A folding blade for a pocket tool: it chisels wood, scrapes, and strips wire.

Datum: its rivet axis; x toward the handle's end, y toward the handle's floor.

- Rivet 3.95 mm; space 2.01 mm between washers. It opens 4° from x toward y.
- A 1.5 mm spring leaf, rooted at x −21 with its underside at y 4.4, presses on the tang. Its end centre stops the open blade at (2.0, 6.5); its lower corner holds the folded one at (2.0, 5.4).
- Lock bar: y 2.3 to 4.3. Its underside, an 8° wedge, passes through (−4.3, 2.67) locked; the nose retracts to x −5.8. Folded, the blade must clear the bar in all of its travel, x −10.3 to −3.2.
- Closing moment: 5 N m.
- Folded, it rests near x −12 on a ledge through (−21, 3.4) that rises 2°, and ends within 62 mm of the axis.
- The neighbour's folded back is 6.0 mm from the axis; a fingernail must reach past it.
- Wet use; 150,000 a year.

An edge that is struck and pried with needs hard steel, so this is 420, blanked, hardened to 54 HRC and ground to 2 mm.

The end is 6.8 mm wide and ground from one face at 26°. The other face stays flat and can lie on the work. Along the lower edge are a curved scraper and a small vee for wire, both ground at 50°.

The tang's 6 mm rim lifts the spring leaf during the swing. A flat and a shoulder catch the leaf at full opening, and a 42° ramp draws the blade in when folded. The notch has an 8° flank to match the bar. At 5 N m it carries about 5,000 / 4.5 = 1.1 kN.

The blade folds through 177°, not 180°. The missing 3° lifts the middle of the nail nick by 1.3 mm, to 6.75 mm from the axis, so the nick shows just above its neighbour.

CAD program (FreeCAD, mm):

```python
"""Chisel. Drawn about the rivet's axis at mid-thickness, x to the blade's tip and y to its back; open, this x lies 4 degrees from the brief's, toward y."""

import FreeCAD as App
import Part
from FreeCAD import Vector
from math import cos, dist, radians, sin, tan

WALL = 1.2
PIVOT = (10.1, 92)
CROWN_R, CROWN_Y, CROWN_GAP = 120, 45.5, 0.02  # the handle's floor is bowed; PIVOT and its crown are in the handle's own axes
LEAN = 4
CROWN_X = CROWN_R + CROWN_GAP
BORE = 4
FLOOR = CROWN_R - WALL - (CROWN_X - PIVOT[0]) * cos(radians(LEAN)) - (PIVOT[1] - CROWN_Y) * sin(radians(LEAN))
FLOOR_END = -22


def polar(start, length, angle):
    return start[0] + length * cos(radians(angle)), start[1] + length * sin(radians(angle))


TANG_R, TANG_FLAT, SHOULDER, BACK = 6, 5.5, 2.43, 6.7
COMB_T = 1.5
LEAF_ROOT = -21
LEAF_L = 23
LEAF_Y = FLOOR - COMB_T
ON_RAMP, RAMP, RAMP_FOOT = 2.5, 42, 0.16  # closed, the leaf's tip presses on a ramp and holds the implement in
STUD_X = -33.5
BAR_T, BAR_W, BAR_Y, WEDGE, WEDGE_L = 2, 4.5, 3.3, 8, 2.6  # its nose is a self-locking wedge
BAR_LOW, BAR_HIGH, WEDGE_RISE = BAR_Y - BAR_T / 2, BAR_Y + BAR_T / 2, WEDGE_L * tan(radians(WEDGE))
SLOT_FRONT, STROKE, TAKE_UP = -3.2, 2.6, 1.1  # the wedge is tight TAKE_UP short of the slot's end, and follows play and wear
SLOT_REAR = SLOT_FRONT - STROKE - BAR_W
FLANK = (SLOT_FRONT - TAKE_UP, BAR_LOW + WEDGE_RISE)
NOTCH_END = polar(FLANK, TAKE_UP + 0.3, WEDGE)
NOTCH = [(*NOTCH_END, 0.3), (NOTCH_END[0], BAR_HIGH + 0.2, 0.3), (-7, BAR_HIGH + 0.2), polar(FLANK, -2, WEDGE)]
KEEPER_T = 1
PRONG_ANGLE = 2
REST = (LEAF_ROOT, LEAF_Y - KEEPER_T)
LEAF_TIP = polar(polar((LEAF_ROOT, FLOOR - COMB_T / 2), LEAF_L, ON_RAMP), COMB_T / 2, ON_RAMP - 90)
FOOT, EAR = polar(LEAF_TIP, -RAMP_FOOT, RAMP), SLOT_FRONT + 0.1
RELIEF = [polar(LEAF_TIP, 3, RAMP), FOOT, (EAR, FOOT[1] + (EAR - FOOT[0]) * tan(radians(ON_RAMP)), 0.6), (EAR, BAR_LOW - 0.4, 0.5), (SLOT_REAR - 0.2, BAR_LOW - 0.4, 0.5)]
ON_KEEPER = [*RELIEF, (*polar(REST, SLOT_REAR - 0.2 - REST[0], PRONG_ANGLE), 0.5), REST, (FLOOR_END, LEAF_Y), (STUD_X, LEAF_Y), (STUD_X, 8)]
THICK = 2
SWING = 177  # closed, a nail reaches the nick
OUTLINE = [(9, 7.2, 30), (28, 6.7, 150), (37.2, 5.7, 15), (46.6, 3.5), (46.1, -3.3), (30.2, -3.1, 4), (27.4, -4.8, 2), (17, -5.2, 10), (10.6, -5.4, 1.4), (9.8, -2.6, 1)]
BEVEL = ([(46, -4.7), (46.8, 6.2)], -0.95, 26)
NICK = ((18, 5.6), (30, 5.4))  # from, to
NICK_DEPTH = 0.7
SCRAPER, STRIPPER, SCRAPER_BEVEL = [(15.5, -6.5), (22.2, -2.7, 7), (29, -6)], [(11.9, -7), (14.1, -3.8, 0.4), (16.6, -7)], (-0.9, 50)
UP = Vector(0, 0, 1)


def outline(corners, z=-THICK / 2, grow=0):
    """A closed line through corners, each rounded by its radius; grow moves the sides of a convex one out."""
    points = [Vector(c[0], c[1], z) for c in corners]
    bends = []
    for i, corner in enumerate(corners):
        to_last = (points[i - 1] - points[i]).normalize()
        to_next = (points[(i + 1) % len(points)] - points[i]).normalize()
        inward, half = (to_last + to_next).normalize(), to_last.getAngle(to_next) / 2
        tip = points[i] - inward * (grow / sin(half))
        radius = corner[2] + grow if len(corner) > 2 else 0
        start = tip + to_last * (radius / tan(half))
        middle = tip + inward * (radius / sin(half) - radius)
        end = tip + to_next * (radius / tan(half))
        bends.append((radius, start, middle, end))
    edges = []
    for i, (radius, start, middle, end) in enumerate(bends):
        if radius:
            edges.append(Part.Arc(start, middle, end).toShape())
        edges.append(Part.LineSegment(end, bends[(i + 1) % len(bends)][1]).toShape())
    return Part.Wire(edges)


def plate(corners, height=THICK):
    return Part.Face(outline(corners)).extrude(UP * height)


def turned(body, angle):
    return body.rotated(Vector(0, 0, 0), UP, angle)


def profile():
    """An implement's outline on the common tang: cam rim, flat and shoulder for the open stop, lock notch, and ramp for the closed one."""
    flat = Part.makeBox(TANG_R, 2, THICK, Vector(-TANG_R / 2, TANG_FLAT, -THICK / 2))
    blade = plate([(SHOULDER, 0), (SHOULDER, BACK), *OUTLINE, (TANG_R - 1, -3)])
    bore = Part.makeCylinder(BORE / 2, THICK, Vector(0, 0, -THICK / 2))
    return (
        Part.makeCylinder(TANG_R, THICK, Vector(0, 0, -THICK / 2))
        .cut(turned(flat, -LEAN))
        .fuse(blade)
        .removeSplitter()
        .cut(turned(plate(NOTCH), -LEAN))
        .cut(turned(plate(ON_KEEPER), SWING - LEAN))
        .cut(bore)
    )


def section(origin, across, corners):
    """An upright face, its corners given across and up from origin."""
    points = [origin + across * x + UP * y for x, y in corners]
    return Part.Face(Part.makePolygon([*points, points[0]]))


def bevel(edge, z, angle):
    """What the wheel takes off along an edge."""
    face, slope = THICK / 2 + 0.05, tan(radians(angle))
    start = Vector(*edge[0], 0)
    way = Vector(*edge[1], 0) - start
    corners = [(-0.02, z - 0.02 * slope), ((face - z) / slope, face), (-0.3, face), (-0.3, z - 0.02 * slope)]
    return section(start, UP.cross(way).normalize(), corners).extrude(way)


def gullet(corners, z, angle):
    """A blanked notch, ground open toward one face from the height z."""
    face = THICK / 2
    low = outline(corners, z)
    high = outline(corners, face, grow=(face - z) / tan(radians(angle)))
    return plate(corners, z + face).fuse(Part.makeLoft([low, high], True, True))


def nick():
    """The nail nick: a vee that dips into the face along an arc."""
    a, b = Vector(*NICK[0], 0), Vector(*NICK[1], 0)
    r = dist(*NICK) ** 2 / 8 / NICK_DEPTH + NICK_DEPTH / 2
    centre = (a + b) * 0.5 + Vector(0, 0, THICK / 2 + r - NICK_DEPTH)
    across = UP.cross(b - a).normalize()
    return section(centre, across, [(0, r), (-1, r - 1), (1, r - 1)]).revolve(centre, across, 360)


# Blanked, nicked and ground.
chisel = profile().cut(bevel(*BEVEL)).cut(nick())
for notch in (SCRAPER, STRIPPER):
    chisel = chisel.cut(gullet(notch, *SCRAPER_BEVEL))

result = chisel.removeSplitter()
Part.show(result)
```
